- Three studs hold down the lid of a glass vessel. The user screws a stainless hand nut on each, many times a year and after every steam cycle.
- Datum: top of the stainless collar plate, at the stud's axis. The plate is 10 mm thick, with an M6 thread right through.
- The lid's slot is 6.6 mm wide; its underside lies at 14 mm, its top, where the nut bears, at 19 mm. The nut has 14 mm of M6 thread.
- Beside the stud stands the rim of a glass flange, which can come within 6.3 mm of its axis. Steel must not touch it.
- To be removed, the glass passes over the stud at 33 mm.
- Tension: up to 1,700 N, from 2 N m on the nut.
- 900 a year.

Stainless nuts on stainless studs tend to seize, above all after steam. The stud is therefore turned from 316 and silver-plated.

Its lower end is 10 mm long, the full thickness of the plate: 8 mm of M6, and a 2 mm relief under the shoulder so that it seats squarely. The relief is the weakest section: 4.4 mm across, 15.2 mm², so 1,700 N gives 112 MPa.

A 3 mm hexagon is both shoulder and spanner grip. It measures 9 mm across flats, so its corners reach 5.2 mm from the axis and stay 1 mm off the glass at its closest.

The top is at 29 mm. That puts 10 mm of stud into the nut without reaching the end of its thread, and lets the glass pass over. The upper thread is 15 mm long and starts level with the lid's underside. A 0.7 mm chamfer helps the nut to start.

The model, in FreeCAD:

```python
"""Stud."""

import math

import FreeCAD as App
import Part
from FreeCAD import Vector

COLLAR_T = 10
STUD_H = 29
STUD_HEX = 9


def barrel(d, z0, z1, low=0, high=0):
    """A round step from z0 up to z1, its low and high edges chamfered."""
    body = Part.makeCylinder(d / 2, z1 - z0 - low - high, Vector(0, 0, z0 + low))
    if low:
        body = body.fuse(Part.makeCone(d / 2 - low, d / 2, low, Vector(0, 0, z0)))
    if high:
        body = body.fuse(Part.makeCone(d / 2, d / 2 - high, high, Vector(0, 0, z1 - high)))
    return body


def stub(d, pitch, shoulder, tip):
    """A male thread from a shoulder down to its tip, with relief and lead-in."""
    root = d - 1.6 * pitch
    relief = shoulder - 2 * pitch
    return barrel(root, relief, shoulder).fuse(barrel(d, tip, relief, low=0.7 * pitch))


def hexagon(flats, z0, z1):
    """A hexagon with its corners turned off."""
    radius = flats / 2 / math.cos(math.radians(30))
    corners = [
        Vector(radius * math.cos(math.radians(a)), radius * math.sin(math.radians(a)), z0)
        for a in range(0, 360, 60)
    ]
    profile = Part.Face(Part.makePolygon(corners + corners[:1]))
    body = profile.extrude(Vector(0, 0, z1 - z0))
    return body.common(barrel(1.16 * flats, z0, z1, 0.09 * flats, 0.09 * flats))


stud = stub(6, 1, 0, -COLLAR_T).multiFuse([
    hexagon(STUD_HEX, 0, 3),
    barrel(6, 3, STUD_H, high=0.7),
])

result = stud.removeSplitter()
Part.show(result)
```
